In a toy robot's chest one sliding piece opens both arms together. Sizes in mm with the arms open: x from the middle, y back, z up.

1. It slides 17.1 forward on four fixed 2.5 pins at (±24.3, 10) and (±24.3, 32), between pin heads at z = 233.15 and a plate at z = 236. The pins stop it when the arms are open. When they are shut, the plate's front lies under the nose, a sloping shell whose inside is at about z = 235.5 over the front edge.
2. It moves a 3 mm peg on each arm's lever. The peg starts at (±31.7, 20.5) and wanders 3.2 inward on its arc.
3. On each side it carries a hairpin spring: coil 6.4 inside, 8 long, from x = ±22.7 outward, axis along x at y = 2.5, z = 228.7. The legs hang down and grip a 4 mm drive pin near z = 213.5. The pin stands in an ear whose inner face, at x = ±32, keeps the spring from sliding off. On their arc the pin's axis rises to z = 218.1 and the ear's top to z = 222.9. The legs must stay spread when the pin pushes one aside.
4. Each spring pushes with 6 N, up to 12 N if an arm is held.
5. The robot's head folds forward between the arms; at the plate's height its brim sweeps forward to y = -2.8, even when the arms are held open. Within 8 of the middle, keep the space behind that free.
6. Indoors; 100,000 a year.

A flat plate, 2.4 mm thick, fits the 2.85 mm gap with play. Four long slots of 2.65 mm guide it, and their front ends are the stop for open arms. A short cross slot of 3.15 mm on each side takes the lever's peg and lets it wander.

The two sides must move as one, yet the head passes between them. The plate's cross-piece is therefore bowed forward, and its back edge is at y = -3.3 in the middle. That clears the head's brim by 0.5 mm, even when the arms are held open. With the bow 1 mm further back, the head would pass only if the plate slid forward while the head folds; with the arms held open, the brim would overlap the cross-piece by 0.5 mm. The bevel on top leaves the front edge 0.8 mm thick, and more than 1 mm below the nose when the arms are shut.

A cheek hangs down on each side with a hollow mandrel, 5.9 mm outside and 3.4 mm inside, for the coil. Coring keeps its wall near 1.25 mm, so it does not sink. Below it, a peg 3.8 mm wide keeps the legs spread to about the drive pin's width.

The mandrels are loaded from one end and the plate is thin, so I use glass-filled nylon for stiffness. It also slides well on steel pins. Slides in the injection mould form the mandrels and pegs.

The model, in CadQuery:

```python
"""Slider."""

import math
import cadquery as cq

DRAFT = 1.0
PIN = 2.5
PLAY = 0.15
WAIST = (-6, 207)
THIGH_SWING = 108.3
ARM_SWING = 82
LEVER = 13
LEVER_PIN = 3
BAR_ROOT = (41.5, 12)
SLIDER_Z, SLIDER_PINS = (233.3, 235.7), [(24.3, 10), (24.3, 32)]
STROKE = 2 * LEVER * math.sin(math.radians(ARM_SWING / 2))
LEVER_TIP = (BAR_ROOT[0] - LEVER * math.cos(math.radians(ARM_SWING / 2)), BAR_ROOT[1] + STROKE / 2)
CRANK = (WAIST[0] + STROKE / 2, WAIST[1] + STROKE / 2 / math.tan(math.radians(THIGH_SWING / 2)))
HAIRPIN_X = 23.3
HAIRPIN_Z = 228.7
STOP_Z = 222.3
MANDREL = (5.9, 3.4)  # outside and core
EAR_SPAN = (32, 36)


def whole(half):
    """A symmetric outline from its right half, which begins and ends on the middle."""
    points = half + [(-p[0], *p[1:]) for p in half[-2:0:-1]]
    return [p for k, p in enumerate(points) if p[0] or p[1] != points[k - 1][1]]


def shifted(points, du, dv=0):
    return [(p[0] + du, p[1] + dv, *p[2:]) for p in points]


def rect(u0, u1, v0, v1, r=0):
    return [(u0, v0, r), (u1, v0, r), (u1, v1, r), (u0, v1, r)]


def corners(points):
    """Each corner with the directions in and out, its turn, and its radius."""
    flat = [complex(*p[:2]) for p in points]
    for k, p in enumerate(flat):
        a, b = p - flat[k - 1], flat[(k + 1) % len(flat)] - p
        yield p, a / abs(a), b / abs(b), math.atan2((b / a).imag, (b / a).real), (*points[k], 0)[2]


def inset(points, d):
    """The outline moved inward by d."""
    sense = math.copysign(1, sum(c[3] for c in corners(points)))
    moved = [
        (p + sense * d * 1j * (a + b) / (1 + math.cos(turn)), r and max(r - d * math.copysign(1, turn * sense), 0.3))
        for p, a, b, turn, r in corners(points)
    ]
    return [(p.real, p.imag, r) for p, r in moved]


def outline(plane, points, h):
    """The closed outline with its rounded corners, at height h over the plane."""
    runs = []
    for p, a, b, turn, r in corners(points):
        t = r * math.tan(abs(turn) / 2)
        middle = p + (b - a) / abs(b - a) * r * (1 / math.cos(turn / 2) - 1) if t > 1e-6 else None
        runs.append((p - a * t, middle, p + b * t))
    start = runs[0][0]
    wire = cq.Workplane(plane).workplane(offset=h).moveTo(start.real, start.imag)
    for (_, middle, end), after in zip(runs, runs[1:] + runs[:1]):
        if middle is not None:
            wire = wire.threePointArc((middle.real, middle.imag), (end.real, end.imag))
        wire = wire.lineTo(after[0].real, after[0].imag)
    return wire.close()


def taper(plane, *levels):
    """A solid with straight sides between outlines, given as (points, height)."""
    return cq.Workplane(obj=cq.Solid.makeLoft([outline(plane, points, h).val() for points, h in levels], True))


def slab(plane, points, h0, h1, draft=DRAFT):
    """The outline at h0, drawn to h1 with draft."""
    return taper(plane, (points, h0), (inset(points, abs(h1 - h0) * math.tan(math.radians(draft))), h1))


def cut_out(plane, points, h0, h1):
    return outline(plane, points, h0).extrude(h1 - h0)


def post(at, d, h0, h1, draft):
    """A boss or hole along x, d across at h0."""
    length = abs(h1 - h0)
    far = d / 2 - length * math.tan(math.radians(draft))
    return cq.Workplane(obj=cq.Solid.makeCone(d / 2, far, length, cq.Vector(h0, *at), cq.Vector(h1 - h0, 0, 0)))


def slot(a, b, width):
    """The outline of a bar or slot with round ends about a and b."""
    p, q = complex(*a), complex(*b)
    u = (q - p) / abs(q - p) * width / 2
    return [(c.real, c.imag, width / 2 - 0.02) for c in (p - u - 1j * u, q + u - 1j * u, q + u + 1j * u, p - u + 1j * u)]


def both(shape):
    return shape.mirror("YZ", union=True)


def lug(profile, x0, x1, z0, z1):
    """An upright plate with that side outline, with draft from z0 to z1."""
    return cut_out("YZ", profile, x0 - 1, x1 + 1).intersect(slab("XY", rect(x0, x1, -60, 90), z0, z1, 0.55))


(x, y), (low, top), pin = LEVER_TIP, SLIDER_Z, CRANK[0]
end, cheek = SLIDER_PINS[1][1] + STROKE + 3.6, HAIRPIN_X - 0.75
plan = [
    (0, pin - 9.6), (12, pin - 9.6, 8), (23, pin - 4.9), (28, pin - 1.8, 2), (28, y - 10),
    (35.2, y - 3.2), (35.2, y + 3.2, 1), (28, y + 4.5), (28, end, 2), (20, end, 2),
    (20, pin + 2, 3), (10, pin - 5.8, 6), (0, pin - 5.8),
]
slider = slab("XY", whole(plan), top, low)  # bowed, to pass the head even when the arms are held open
slider = slider.cut(cut_out("YZ", [(pin - 9.7, top - 1.6), (pin - 1.5, top), (pin - 9.7, top)], -40, 40))  # passes under the nose

cheek_side = [(pin - 4.6, low + 0.5), (pin - 2.8, STOP_Z - 1.5, 1.5), (pin + 2.8, STOP_Z - 1.5, 1.5), (pin + 4.6, low + 0.5)]
slider = slider.union(both(lug(cheek_side, 20.1, cheek, low + 0.5, STOP_Z - 2.1)))

# the spring's mandrel and stop
mandrel = post((pin, HAIRPIN_Z), MANDREL[0], cheek - 1, EAR_SPAN[0] + 1, 0.55)
stop = slab("YZ", shifted(rect(-1.9, 1.9, -1.1, 1.1, 0.8), pin, STOP_Z), cheek - 1, EAR_SPAN[0] - 0.5, 0.55)
slider = slider.union(both(mandrel)).union(both(stop))
slider = slider.cut(both(post((pin, HAIRPIN_Z), MANDREL[1], EAR_SPAN[0] + 1, HAIRPIN_X, 0.55)))

for gx, gy in SLIDER_PINS:
    front, back = (gx, gy + 0.05), (gx, gy + STROKE + 0.3)
    slider = slider.cut(both(cut_out("XY", slot(front, back, PIN + PLAY), low - 1, top + 1)))  # their front ends stop the open arms
    lead_in = taper("XY", *[(slot(front, back, PIN + PLAY + 0.6 - 2 * h), low + h) for h in (0, 0.4)])
    slider = slider.cut(both(lead_in))  # lead-ins for the pins

lever_slot = slot((x + 0.4, y), (BAR_ROOT[0] - LEVER - 0.3, y), LEVER_PIN + PLAY)
slider = slider.cut(both(cut_out("XY", lever_slot, low - 1, top + 1)))

result = slider
```
